A small guard bar crosses each end window of a model tram's saloon, as on the full-size cars.

- The wall is 2 mm thick. A door slides directly behind it, so nothing may come through.
- The window's frame is 18 mm wide and stands 1 mm proud of the wall.
- Two holes of 1.8 mm diameter go through the wall, 22 mm apart, one on each side of the frame.
- The bar should lie against the frame and look like a round rail.
- It may be brushed by a finger reaching for the door, and must not be pushed inwards.
- Dry rooms, and dry days outdoors.
- Yearly need: 4,000.

A round rail with two legs is simplest as one bent wire. I use 1.5 mm brass, which bends easily and doesn't rust. It has 0.3 mm of play in the 1.8 mm holes, which takes up the error in the bends.

The legs are 22 mm apart and clear the 18 mm frame by 1.25 mm each side. They go 1.5 mm into the 2 mm wall and so end 0.5 mm short of the door.

The rail's axis is 1.75 mm in front of the wall. With its 0.75 mm radius it touches the frame's face, and the frame backs it when a finger pushes. The corners are bent to a centreline radius of 1.5 mm, one wire diameter. That leaves the legs straight where they are in the wall, so they enter to full depth. Glue in the holes holds it.

The model, in FreeCAD:

```python
"""Window bar."""

import math

import FreeCAD as App
import Part
from FreeCAD import Vector

THIN = 1
SKIN = 1.5
WIRE = 1.5
BAR_SPAN = 22

d = WIRE
x = BAR_SPAN / 2
y = -THIN - WIRE / 2
m = d * (1 - math.sqrt(0.5))  # inset of the middle of each bend

# it lies on the frame, with its legs short of the door's pocket
path = Part.Wire([
    Part.LineSegment(Vector(x, SKIN, 0), Vector(x, y + d, 0)).toShape(),
    Part.Arc(Vector(x, y + d, 0), Vector(x - m, y + m, 0), Vector(x - d, y, 0)).toShape(),
    Part.LineSegment(Vector(x - d, y, 0), Vector(-x + d, y, 0)).toShape(),
    Part.Arc(Vector(-x + d, y, 0), Vector(-x + m, y + m, 0), Vector(-x, y + d, 0)).toShape(),
    Part.LineSegment(Vector(-x, y + d, 0), Vector(-x, SKIN, 0)).toShape(),
])

profile = Part.Wire(Part.makeCircle(d / 2, Vector(x, SKIN, 0), Vector(0, -1, 0)))
result = path.makePipeShell([profile], True, False)
Part.show(result)
```
